- Bottom plate of an 80 kg disinfection robot; 300 a year; wet indoor floors.
- Datum: robot axis, front −y, bearings from the front. Underside 70 above the floor.
- Welded inside a hoop of 242.5 inner radius.
- Each side's wheel module passes through, with 7 of swing room: gearmotor x22–136, y±32; arm x136–146, y±36; spring Ø36 at (141,60); tyre x170–210, y±80; hub screw to x214.
- M6: posts (±186,±110), (±117,197), (±70,−215); pivots (±108/128,−70.5/−109.5), with Ø5 dowels (±118,−70.5/−109.5) that set wheel direction.
- M5: castors, 48 square about (±108,±158); buffers (±141,95); tub, radius 229 at 62/118/242/298°; clamp (±118,112); tip legs (15,174/191), (−15,−156/−173).
- M4: driver (±62,−70/−130); boxes (±160,112/164); skids (±80,66/126); dock, by 4.2 tapping screws from above (±20,224); sensors, 32 apart, radius 228 at 0/±45°, 226 at 158/202°.
- Ø18: leads (0,32), (−84,−58), (−36,−218); spill hose (0,−15).
- Worst load: 785 N midway between castors touching at y±183.

The wheel modules decide this plate: their two wells take out most of its middle. I cut it from 10 mm mild steel. That gives full threads for the M4 to M6 screws without nuts, and puts weight low down.

The weakest section is at y = −15, where the spill hose's hole meets the strip between the wells. There 18 + 2 × 21 = 60 mm of width is left. With all the weight in the middle, 392 N × 183 mm over 60 × 10²/6 gives 72 MPa, well under the steel's 235. Outside the tyre wells the rim narrows to about 12 mm, and the welded hoop backs it there.

Laser cutting gives the outline with its rounded well corners. The dowel seats are machined: a 5.02 mm hole at the rear, and at the front a slot 6 long that points to it. The pair fixes the wheel's direction, but its distance may scatter. Powder coating follows the welding, with the dowel seats and the threads plugged: a coat of 0.06 mm or more on each wall would keep the dowels out.

The model, in CadQuery:

```python
"""Chassis plate."""

from math import cos, radians, sin
import cadquery as cq

SIDES = (1, -1)
TUB_SCREW_R = 229
TUB_SCREW_BEARINGS = (62, 118, 242, 298)
SPILL_HOLE = (0, -15)
CHASSIS_R, CHASSIS_Z, CHASSIS_TOP = 242.3, 70, 80
BASE_POST_XY = [(186, 110), (186, -110), (117, 197), (70, -215)]
NOSE_HOLE = (-36, -218)
DOCK_LEAD_HOLE = (0, 32)
DRIVER_LEAD_HOLE = (-84, -58)
LEAD_HOLE_D = 18
CASTOR_AT = (108, 158)
CASTOR_HOLES = 48
TIP_WHEEL = (30, 14)
TIP_COLLAR = 3
TIP_LEG_T = 10
TIP_SCREWS_Y = (174, 191)
TIP_SETBACK = 18
SKID_X = 80
SKID_SCREWS_Y = (66, 126)
CLAMP_SCREW = (118, 112)
DOCK_SCREW_XY = (20, 224)
WHEEL_DRIVER = (110, 90, 31), [(62, 30), (62, -30), (-62, 30), (-62, -30)], (0, -100)
CONTACTOR = (36, 40, 45), [(0, 26), (0, -26)], (-160, 138)
FUSE_HOLDER = (36, 40, 22), [(0, 26), (0, -26)], (160, 138)
SENSOR = (22, 12, 22), [(16, 0), (-16, 0)], (0, 0)
CLIFF_SENSORS, REAR_SENSORS = [(228, 315), (228, 0), (228, 45)], [(226, 158), (226, 202)]  # radius, bearing
WHEEL_D = 160
WHEEL_W = 40
WHEEL_X = 190
ARM_X = 136
ARM_T = 10
ARM_BELLY = 36
PIVOT_Y = -90
PIVOT_BLOCK = (34, 26)
PIVOT_SCREW = (10, 19.5)
BUSH = (20, 1, 12)
DOWEL = (5, 16)
DOWEL_SLOT = 6  # the chassis takes each pivot block's rear dowel in a hole, and the front one in a slot that points to it
ARM_TAIL = 185
WELL_ROOM = 7
DROOP_ROOM = 4
SPRING_D = 36
GEARBOX_D = 64
GEARMOTOR_L = 114
CLEAR = {3: 3.4, 4: 4.5, 5: 5.5, 6: 6.6, 8: 9}
PRESS = 0.02


def around(r, bearing):
    return r * sin(radians(bearing)), -r * cos(radians(bearing))


def corners(dx, dy, x=0, y=0):
    return [(x + a * dx, y + b * dy) for a in SIDES for b in SIDES]


def both(points):
    return [(s * x, y) for x, y in points for s in SIDES]


def turn(angle):
    return cq.Location((0, 0, 0), (0, 0, 1), angle)


def moved(place, points):
    return [(place * cq.Location((x, y, 0))).toTuple()[0][:2] for x, y in points]


TUB_SCREWS = [around(TUB_SCREW_R, b) for b in TUB_SCREW_BEARINGS]
CASTORS = corners(*CASTOR_AT)
SKID_SCREWS = both([(SKID_X, y) for y in SKID_SCREWS_Y])
CASTOR_SCREWS = [p for x, y in CASTORS for p in corners(CASTOR_HOLES / 2, CASTOR_HOLES / 2, x, y)]
BASE_POSTS = both(BASE_POST_XY)
ARM_MIDDLE_X, PIVOT_BLOCK_X = ARM_X + ARM_T / 2, ARM_X - BUSH[1] - PIVOT_BLOCK[0] / 2
ARM_BUFFERS, PIVOTS = both([(ARM_MIDDLE_X, PIVOT_Y + ARM_TAIL)]), both([(PIVOT_BLOCK_X, PIVOT_Y)])
PIVOT_SCREWS = [p for pivot in PIVOTS for p in corners(*PIVOT_SCREW, *pivot)]
PIVOT_DOWELS = [(x, y + k * PIVOT_SCREW[1]) for x, y in PIVOTS for k in SIDES]
REAR_DOWELS, FRONT_DOWELS = PIVOT_DOWELS[::2], PIVOT_DOWELS[1::2]
TIP_ENDS = [cq.Location((0, TIP_SETBACK, 0)) * turn(180), cq.Location()]
TIP_LEG_X = TIP_WHEEL[1] / 2 + TIP_COLLAR + TIP_LEG_T / 2
TIP_SCREWS = [p for end in TIP_ENDS for p in moved(end, [(TIP_LEG_X, y) for y in TIP_SCREWS_Y])]


def screws_of(unit):
    _, holes, (x, y) = unit
    return [(x + dx, y + dy) for dx, dy in holes]


def sensor_screws(sensors):
    return [p for r, bearing in sensors for p in moved(turn(bearing) * cq.Location((0, -r, 0)), SENSOR[1])]


def wheel_well(side):
    """The module comes out through it downward. It is notched for the hub's screw, and widened for the spring."""
    inner, outer, hub = ARM_X - GEARMOTOR_L - 4, WHEEL_X + WHEEL_W / 2 + 4, WHEEL_X + WHEEL_W / 2 + 4 + WELL_ROOM
    motor, tyre, spring = GEARBOX_D / 2 + WELL_ROOM + 1, WHEEL_D / 2 + WELL_ROOM, ARM_MIDDLE_X - SPRING_D / 2 - WELL_ROOM
    arm, tread = ARM_BELLY + 2 * WELL_ROOM, WHEEL_X - WHEEL_W / 2 - 5
    front = [(inner, -motor, 6), (ARM_X - 6, -motor, 4), (ARM_X - 6, -arm, 4), (tread, -arm, 6), (tread, -tyre, 6), (outer, -tyre, 6)]
    notch = [(outer, -18, 3), (hub, -18, 3), (hub, 18, 3), (outer, 18, 3)]
    rear = [(outer, tyre + DROOP_ROOM, 6), (tread, tyre + DROOP_ROOM, 6), (tread - 2 * DROOP_ROOM, tyre, 6)]
    points = [(side * x, y, r) for x, y, r in [*front, *notch, *rear, (spring, tyre, 6), (spring, motor, 6), (inner, motor, 6)]]
    well = (
        cq.Workplane("XY", origin=(0, 0, CHASSIS_Z))
        .polyline([(x, y) for x, y, _ in points])
        .close()
        .extrude(CHASSIS_TOP - CHASSIS_Z)
    )
    for x, y, r in points:
        corner = cq.selectors.NearestToPointSelector((x, y, (CHASSIS_Z + CHASSIS_TOP) / 2))
        well = well.edges("|Z").edges(corner).fillet(r)
    return well


plate = cq.Workplane("XY", origin=(0, 0, CHASSIS_TOP)).circle(CHASSIS_R).extrude(CHASSIS_Z - CHASSIS_TOP)
for side in SIDES:
    plate = plate.cut(wheel_well(side))

result = (
    plate
    .pushPoints(BASE_POSTS).hole(CLEAR[6])
    .pushPoints(PIVOT_SCREWS).hole(6)
    .pushPoints(REAR_DOWELS).hole(DOWEL[0] + PRESS)
    .pushPoints(FRONT_DOWELS).slot2D(DOWEL_SLOT, DOWEL[0] + PRESS, 90).cutThruAll()
    .pushPoints(CASTOR_SCREWS + ARM_BUFFERS + TUB_SCREWS + both([CLAMP_SCREW])).hole(5)
    .pushPoints(screws_of(WHEEL_DRIVER) + screws_of(CONTACTOR) + screws_of(FUSE_HOLDER) + SKID_SCREWS + sensor_screws(CLIFF_SENSORS + REAR_SENSORS)).hole(4)
    .pushPoints(both([DOCK_SCREW_XY])).hole(CLEAR[4])
    .pushPoints(TIP_SCREWS).hole(CLEAR[5])
    .pushPoints([NOSE_HOLE, DOCK_LEAD_HOLE, DRIVER_LEAD_HOLE, SPILL_HOLE]).hole(LEAD_HOLE_D)
)
```
